- Joins a ball nut to the hollow push rod of an electric cylinder, and carries a sensing magnet and an anti-rotation ring.
- Datum: the rod's rear end face; positions run rearward.
- Rod: female M20 x 1, 13.5 mm deep.
- Ball nut: shoulder at 29 mm; body 25.5 mm across and 24 mm long behind it; M20 x 1 nose 10 mm long ahead of it. It must be locked against turning.
- A 12 mm screw passes through.
- Magnet ring: 39 x 32 x 5 mm.
- Anti-rotation ring: 16 mm long, pressed on; bore 35.4 mm with four flats 32.9 mm apart.
- Both rings are kept by 1.5 mm snap rings for a 30.6 mm groove.
- The rear end, at 53 mm, strikes a bumper of 27 mm bore and 36 mm outside. The front shoulder strikes another like it.
- Cylinder bore: 40 mm, within 0.3 mm.
- Load: 765 N both ways, 0.54 N m.
- Quantity: 5,000 a year.

The nut's thrust and torque must reach the rod and the anti-rotation ring in one piece. I turn it from 6061-T6 and mill four flats, 33 mm apart, on a 35.5 mm seat. The flats carry the 0.54 N m.

On a push the nut's shoulder bears on the floor of a 25.6 mm pocket; on a pull its thread holds. The front spigot is M20 x 1, 12 mm long, with a relief groove 18.4 mm across at its root. Over the 14 mm bore this is the weakest section: 112 mm², so 765 N gives 7 MPa.

An M4 x 4 set screw locks the nut, and must be set with thread locker. Its hole lies under the anti-rotation ring, so the screw can't fall out once that ring is on; but it ends 1 mm below the seat, and without the locker it could slacken by that much, over a turn, and free the nut.

The magnet slips over a 31.8 mm seat, against a 39 mm collar. The collar clears the nominal bore by 0.5 mm a side, and the smallest bore by 0.35 mm. A 4 mm tail behind the flats holds the second snap ring's groove and meets the rear bumper.

CAD program (build123d, mm):

```python
"""Piston. Z runs rearward from the front end of the spigot; the brief's datum, the rod's rear end face, is at z = 12."""

from collections import namedtuple
from math import cos, radians, sin, tan
from build123d import *

Tap = namedtuple("Tap", "d pitch depth drilled")  # thread, and the depth of its tap drill
DRILL_POINT, JIG_POINT = 140, 118  # carbide drills of lathe and mill; drills of the drill press
LEAD_IN = 0.5  # chamfer on the collar's front, the flatted seat, the tail and the pocket's mouth
EDGE = 0.3  # broken edge
ROD_THREAD, ROD_PITCH, RELIEF_D, RELIEF_W = 20, 1, 18.4, 2
PISTON_SPIGOT, PISTON_L, PISTON_D, PISTON_BORE = 12, 65, 39, 14
MAGNET_SEAT_D = 32
MAGNET_SEAT_END = 21.5
PISTON_MAGNET_W = 5
PISTON_MAGNET_PLAY = 0.2
SNAP_GROOVE_D = 30.6
SNAP_GROOVE_W = 1.6
STOPPER_SEAT_D = 35.5
STOPPER_AF = 33
STOPPER_L = 16
STOPPER_END_PLAY = 0.2
PISTON_TAIL = 4
STOPPER_SEAT_END = PISTON_L - PISTON_TAIL
STOPPER_SEAT = STOPPER_SEAT_END - STOPPER_L - STOPPER_END_PLAY
NUT_L = 24
NUT_NOSE = 10
NUT_POCKET_D = 25.6
NUT_LOCK_AT = 53
BOX_W = 60


def polar(r, angle):
    return r * cos(radians(angle)), r * sin(radians(angle))


def radial(r, angle, z, size):
    return (*polar(r, angle), z), (*polar(-1, angle), 0), size


PISTON_HOLES = [radial(STOPPER_SEAT_D / 2, 90, NUT_LOCK_AT, Tap(4, 0.7, 7, 8.5))]


def chamfered(corners):
    """The (diameter, z) points of an outline, with 45 degree chamfers at the corners that name one."""
    points = []
    for k, (d, z, *size) in enumerate(corners):
        if not size:
            points.append((d, z))
            continue
        for nd, nz, *_ in (corners[k - 1], corners[k + 1]):
            run = max(abs(nd - d) / 2, abs(nz - z))
            points.append((round(d + (nd - d) * size[0] / run, 3), round(z + (nz - z) * size[0] / run, 3)))
    return points


def sleeve(outside, inside=None):
    """Outer and inner outline of a turned piece, with their end chamfers worked out against each other."""
    inside = inside or [(0, outside[0][1]), (0, outside[-1][1])]
    return chamfered([inside[0][:2], *outside, inside[-1][:2]])[1:-1], chamfered([outside[0][:2], *inside, outside[-1][:2]])[1:-1]


def piston_outline():
    pocket, seat_d = PISTON_L - NUT_L, MAGNET_SEAT_D - PISTON_MAGNET_PLAY
    thread = pocket - NUT_NOSE - 2 * RELIEF_W
    return sleeve(
        [(ROD_THREAD, 0, 0.8), (ROD_THREAD, PISTON_SPIGOT), (seat_d, PISTON_SPIGOT, EDGE), (seat_d, MAGNET_SEAT_END), (PISTON_D, MAGNET_SEAT_END, LEAD_IN), (PISTON_D, STOPPER_SEAT, EDGE),
         (STOPPER_SEAT_D, STOPPER_SEAT), (STOPPER_SEAT_D, STOPPER_SEAT_END, LEAD_IN), (seat_d, STOPPER_SEAT_END), (seat_d, PISTON_L, LEAD_IN)],
        [(PISTON_BORE, 0), (PISTON_BORE, thread), (ROD_THREAD - ROD_PITCH, thread), (ROD_THREAD - ROD_PITCH, pocket, 0.8), (NUT_POCKET_D, pocket), (NUT_POCKET_D, PISTON_L, LEAD_IN)],
    )


PISTON_RELIEF = (RELIEF_D, PISTON_SPIGOT - RELIEF_W, PISTON_SPIGOT)
SNAP_GROOVE = (SNAP_GROOVE_D, MAGNET_SEAT_END - PISTON_MAGNET_W - SNAP_GROOVE_W, MAGNET_SEAT_END - PISTON_MAGNET_W)
TAIL_GROOVE = (SNAP_GROOVE_D, STOPPER_SEAT_END, STOPPER_SEAT_END + SNAP_GROOVE_W)
NUT_TAP_DEPTH = NUT_NOSE + RELIEF_W


def half_section(outside, inside=()):
    with BuildSketch(Plane.XZ) as section:
        with BuildLine():
            Polyline([(d / 2, z) for d, z in [*outside, *reversed(inside)]], close=True)
        make_face()
    return section.sketch


def ring_section(bore, d, z0, z1):
    return half_section([(d, z0), (d, z1)], [(bore, z0), (bore, z1)])


def groove_section(floor_d, z0, z1):
    return ring_section(floor_d, BOX_W, z0, z1)


def drill_point(d, angle=DRILL_POINT):
    return d / 2 / tan(radians(angle / 2))


def tap_drill(tap):
    return round((tap.d - tap.pitch) * 20) / 20


def drilled(holes, point=JIG_POINT):
    """The room that drill, countersink and tap take out."""
    tools = []
    for mouth, direction, size in holes:
        if isinstance(size, Tap):
            core = tap_drill(size)
            steps = [(size.d + size.pitch / 2, 0), (size.d, size.pitch / 4), (size.d, size.depth), (core, size.depth), (core, size.drilled), (0, size.drilled + drill_point(core, point))]
        else:
            steps = [(size.d, 0), (size.d, size.depth), (0, size.depth + drill_point(size.d, point))]
        with BuildPart() as tool:
            revolve(half_section([(0, 0), *steps]), Axis.Z)
        tools.append(Plane(origin=mouth, z_dir=direction) * tool.part.solid())
    return tools


with BuildPart() as piston:
    revolve(half_section(*piston_outline()), Axis.Z)
    for groove in (PISTON_RELIEF, SNAP_GROOVE, TAIL_GROOVE):
        revolve(groove_section(*groove), Axis.Z, mode=Mode.SUBTRACT)
    with BuildSketch(Plane.XY.offset(PISTON_L - NUT_L)):
        Circle(ROD_THREAD / 2)
    extrude(amount=-NUT_TAP_DEPTH, mode=Mode.SUBTRACT)
    with BuildSketch(Plane.XY.offset(STOPPER_SEAT)):
        Circle(PISTON_D)
        Rectangle(STOPPER_AF, STOPPER_AF, rotation=45, mode=Mode.SUBTRACT)
    extrude(amount=STOPPER_SEAT_END - STOPPER_SEAT, mode=Mode.SUBTRACT)
    add(drilled(PISTON_HOLES), mode=Mode.SUBTRACT)

result = piston.part
```
